- Drives the gear wheel that turns a robot's forearm about its own length.
- Measured from the motor shaft's shoulder, 17 mm across, toward the shaft's end.
- Motor shaft: 14 mm across, 27 long, 5 mm key, M5 thread in the end.
- Wheel: 62 teeth, module 1, 20°, axis 48 mm away, teeth from 19 to 31.
- A lip seal for a 38 mm shaft sits in the plate round the shoulder, within the first 4.5 mm. The plate's bore behind it is 38.5 mm.
- Motor and pinion must come out together through seal and plate.
- 3.8 N m at the peak, up to 5520 rpm, reversing, in grease.
- 300 pieces a year.

A 48 mm centre distance and 62 teeth leave 2 × 48 - 62 = 34 teeth. Their force is small, 3.8 / 0.017 = 224 N, but they turn fast and reverse often. Case-hardened 16MnCr5 resists that wear, and gives the seal a hard track.

Getting the motor out sets the diameters. The teeth are 36 mm over their tips and the seal land is 38, so the teeth slip through the lip. The land is ground, for a lip speed of 11 m/s. It starts 1 mm from the shoulder, behind a 17 mm collar that rests on it and keeps the land off the motor.

Between land and teeth a neck of 28 mm lies below the 31.5 mm roots, so the hob can run out. It still leaves 4.7 mm over the keyway. The teeth are 13 mm wide for the wheel's 12. The pinion ends 5 mm past the shaft, and a washer under the M5 screw holds it there.

The model, in build123d:

```python
"""Roll pinion."""

import math
from typing import NamedTuple
from build123d import *

EDGE = 0.5


class Round(NamedTuple):
    """A turned shape about z: (diameter, from, to) outside and inside, from below. Outside corners are chamfered."""
    outside: list
    inside: list = []


class Servo(NamedTuple):
    """A flange-mounted servo motor; stator, brake and encoder end so far behind its face."""
    side: float
    pilot: float
    pilot_high: float
    circle: float
    screw: int
    flange: float
    stator: float
    brake: float
    encoder: float
    cap: float
    shaft: float
    shaft_long: float
    key: float
    end_screw: int

    @property
    def shoulder(self):
        """Across the shaft's shoulder, which is flush with the pilot."""
        return self.shaft + 3


def top(z, x=0, y=0):
    return Plane((x, y, z), (1, 0, 0), (0, 0, 1))


def polar(r, angle, x=0, y=0):
    return (x + r * math.cos(math.radians(angle)), y + r * math.sin(math.radians(angle)))


SMALL_MOTOR = Servo(60, 50, 3, 70, 5, 7, 70, 100, 124, 48, 14, 30, 5, 5)  # axes 4, 5 and 6
HUB_GAP = 1  # between the hub of a gear and its motor's end shield
MODULE_4 = 1
TEETH_4 = (34, 62)
PINION_4 = Round([(SMALL_MOTOR.shoulder, 0, HUB_GAP), (38, HUB_GAP, 5.5), (28, 5.5, 19), (MODULE_4 * (TEETH_4[0] + 2), 19, 32)], [(SMALL_MOTOR.shaft, 0, 32)])  # its teeth pass the seal, so the motor comes out with its pinion on


def outline(plane, corners):
    """A polygon on a plane; a corner (u, v, r) is rounded."""
    face = Face(Wire.make_polygon([c[:2] for c in corners]))
    for u, v, r in (c for c in corners if len(c) > 2 and c[2]):
        face = face.fillet_2d(r, [face.vertices().sort_by_distance((u, v, 0))[0]])
    return plane * face


def oblong(plane, u0, u1, v0, v1, r=0):
    return outline(plane, [(u0, v0, r), (u1, v0, r), (u1, v1, r), (u0, v1, r)])


def remove(*tools):
    add(list(tools), mode=Mode.SUBTRACT)


def contour(steps, way, edge=EDGE):
    """(radius, z) along the outside (way 1) or the inside (way -1) of a turned shape, from below."""
    line = []
    for k, (d, z0, z1) in enumerate(steps):
        r = d / 2
        low, high = (not 0 <= j < len(steps) or way * (d - steps[j][0]) > 2 * edge for j in (k - 1, k + 1))
        line += [(r - way * edge, z0), (r, z0 + edge)] if low and edge else [(r, z0)]
        line += [(r, z1 - edge), (r - way * edge, z1)] if high and edge else [(r, z1)]
    return line


def turn(shape, edge=EDGE):
    """Revolves a turned shape into the part that is being built."""
    inside = contour(shape.inside, -1, edge) or [(0, shape.outside[0][1]), (0, shape.outside[-1][2])]
    revolve(outline(Plane.XZ, contour(shape.outside, 1, edge) + inside[::-1]), Axis.Z)


def keyway(d):
    """DIN 6885: the width of a hub's keyway, and its floor's distance from the axis."""
    wide, deep = {10: (3, 1.4), 12: (4, 1.8), 14: (5, 2.3), 19: (6, 2.8), 22: (6, 2.8)}[d]
    return wide, d / 2 + deep


def cut_keyway(d, z0, z1):
    wide, floor = keyway(d)
    extrude(oblong(top(z0), 0, floor, -wide / 2, wide / 2), z1 - z0, dir=(0, 0, 1), mode=Mode.SUBTRACT)


BACKLASH_4 = 0.08


def cut_teeth(module, teeth, z0, z1, backlash):
    """Involute gaps of 20 degrees; a tooth stands on +x."""
    pitch = module * teeth / 2
    base, root, tip = pitch * math.cos(math.radians(20)), pitch - 1.25 * module, pitch + 1.2 * module
    involute = lambda r: math.degrees(math.tan(a := math.acos(min(base / r, 1))) - a)
    half = lambda r: math.degrees((math.pi / 2 + backlash) * module / 2 / pitch) - involute(pitch) + involute(r)
    start = max(base, root + 0.35 * module)
    flank = lambda s: [polar(r, s * half(r)) for r in (start, (start + tip) / 2, tip)]
    foot = lambda s: polar(root, s * (half(start) - math.degrees(0.25 * module / root)))
    gap = Wire([Edge.make_three_point_arc(*flank(1)), Edge.make_line(flank(1)[2], flank(-1)[2]), Edge.make_three_point_arc(*flank(-1)),
                Edge.make_line(flank(-1)[0], foot(-1)), Edge.make_line(foot(-1), foot(1)), Edge.make_line(foot(1), flank(1)[0])])
    tool = Solid.extrude(Face(gap), (0, 0, z1 - z0))
    remove(*[tool.moved(Location((0, 0, z0), (0, 0, 360 * (k + 0.5) / teeth))) for k in range(teeth)])


with BuildPart() as pinion:
    turn(PINION_4)
    cut_teeth(MODULE_4, TEETH_4[0], *PINION_4.outside[-1][1:], BACKLASH_4)
    cut_keyway(*PINION_4.inside[0])

result = pinion.part
```
